Hold a 12 V lead-acid block down in a sheet-metal box on a wheeled frame.

- Battery: 151 long, 98 wide, 95 high, 3.8 kg. Two terminals stand on top near one end, 25 mm either side of the middle line, under boots 15 mm wide.
- Two M5 threads lie in the floor, 88 mm either way from the battery's middle along its length, on a line 3.5 mm beside its middle line.
- A foam strip, 3 mm thick, lies on top and should be squeezed to 2.
- The box leaves 193 mm along the battery.
- A second battery may stand only 2 mm beside it, held by an identical piece turned half round.
- Door sills and kerbs give jolts of 3 g, about 110 N, in any direction.
- 300 a year.

A jolt can come from any side, so the strap must hold the battery lengthways, sideways and down. I cut a cross from 1.21 mm galvanised sheet and fold it. It needs no coating.

The long arm is a hoop over the battery's length, 20 mm wide, with 0.2 mm of play at each end. Its feet turn outward to the M5 screws and end 190 mm apart, inside the box. Its underside lies 97 mm above the floor, which squeezes the foam to 2 mm. The hoop runs between the terminals and clears the nearer boot by 4 mm.

The short arm hooks over both long sides, and laps them by 13 mm. The gap to the next battery is 2 mm, and one tab with its play takes 1.4, so two tabs can't lie face to face in it. I set this arm 20 mm off the middle. The neighbour's strap, turned half round, then has its tab 20 mm the other way, and the two miss each other.

The part in CadQuery (millimetres):

```python
"""Battery strap. A hoop over the battery's length, and an arm that hooks over both its sides.

The origin is on the floor, midway between the two screws; y runs along the battery, z up, and the battery's middle lies at x = 3.5.
"""

import cadquery as cq

THIN = 1.21
THIN_BEND = 1.5
CLEAR = {3: 3.4, 4: 4.5, 5: 5.5, 6: 6.6, 8: 9, 10: 11}
SIDES = (-1, 1)                                           # either way from a middle
BATTERY_L = 151
BATTERY_W = 98
BATTERY_H = 95
STRAP_W, STRAP_SCREW, STRAP_ARM, STRAP_TAB, STRAP_PLAY = 20, 88, 20, 16, 0.2
BATTERY_PAD = (3, 2)                                      # free and squeezed
STRAP_OFFSET = 3.5


def block(x, y, z0, z1, bends, radius):
    """A block from z0 to z1, its top edges along the axis bends rounded."""
    return (
        cq.Workplane("XY", origin=(0, 0, z0))
        .box(x, y, z1 - z0, centered=(True, True, False))
        .edges(f"|{bends} and >Z")
        .fillet(radius)
    )


# inside length and width, and the height of the underside
length = BATTERY_L + 2 * STRAP_PLAY
width = BATTERY_W + 2 * STRAP_PLAY
high = BATTERY_H + BATTERY_PAD[1]
tab = high + THIN / 2 - STRAP_TAB

arm = (
    block(width + 2 * THIN, STRAP_W, tab, high + THIN, "Y", THIN_BEND + THIN)
    .cut(block(width, STRAP_W, tab, high, "Y", THIN_BEND))
    .translate((STRAP_OFFSET, STRAP_ARM, 0))
)

feet = cq.Workplane("XY").box(STRAP_W, 2 * (STRAP_SCREW + 7), THIN, centered=(True, True, False))
hoop = (
    block(STRAP_W, length + 2 * THIN, 0, high + THIN, "X", THIN_BEND + THIN)
    .union(feet)
    .cut(block(STRAP_W, length, 0, high, "X", THIN_BEND))
)
# the bends at the feet, above and below
hoop = (
    hoop.edges("|X")
    .filter(lambda e: abs(e.Center().z - THIN) < 0.01 and abs(e.Center().y) < STRAP_SCREW)
    .fillet(THIN_BEND)
)
hoop = (
    hoop.edges("|X")
    .filter(lambda e: abs(e.Center().z) < 0.01 and abs(e.Center().y) < STRAP_SCREW)
    .fillet(THIN_BEND + THIN)
)

holes = (
    cq.Workplane("XY")
    .pushPoints([(0, s * STRAP_SCREW) for s in SIDES])
    .circle(CLEAR[5] / 2)
    .extrude(THIN)
)

result = hoop.union(arm).cut(holes)
```
